A training glove worn on bare skin needs its size and care marking where the user sees it when opening the cuff. The marking goes inside the cuff, on the back of the hand.

Take the cuff's edge as datum. It is straight here, and knit binding covers the first 5 mm of the inside. The marking is to be held by that binding, so that no needle has to pass through the panel beyond it. It may reach up to 20 mm in from the edge. The tube clamp on the outside is sewn on later, through the panel; behind the marking its stitches come through 10 to 14 mm in from the edge.

It lies against the skin, gets sweaty and is washed with the fabric. It carries no load. One per glove, 20,000 a year.

This is a small piece of white polyester, 0.5 mm thick, which stands washing and stays thin against the wrist. It is cut from the roll with a steel-rule die. Blank, it would tell the user neither size nor care, so both are printed on its skin side before cutting, within the 10 x 8 mm beyond the binding. The size and the five care symbols stand in three rows of two, each 2.5 mm high and at most 3 mm wide. With 0.5 mm between them they take 8.5 x 6.5 mm, which leaves 0.75 mm all round for the die to stray. They are printed in black by dye sublimation: the dye goes into the polyester, so the marking stands washing and adds no thickness.

It measures 12 x 8 mm. Set with its rear edge 3 mm in from the cuff, it overlaps the binding by 2 mm for the seam and ends 15 mm in, inside the 20 mm allowed. The rest lies free, and is folded back over the cuff's edge while the clamp is sewn on, or the needle would catch it. The corners are rounded at 0.5 mm, so no sharp point meets the skin.

The part in CadQuery (millimetres):

```python
"""Label. The origin is the middle of its face toward the panel; x runs inward from the cuff's edge, which lies at x = -9. label_spot counts from the glove's origin, where that edge is at x = 2."""

import cadquery as cq

label_t = 0.5
label_l, label_w = 12, 8
radius = 0.5

# Size and care are printed on the skin side, z = -label_t, between x = -4 (the binding's edge) and x = 6
result = (
    cq.Workplane("XY")
    .rect(label_l, label_w)
    .extrude(-label_t)
    .edges("|Z")
    .fillet(radius)
)
```
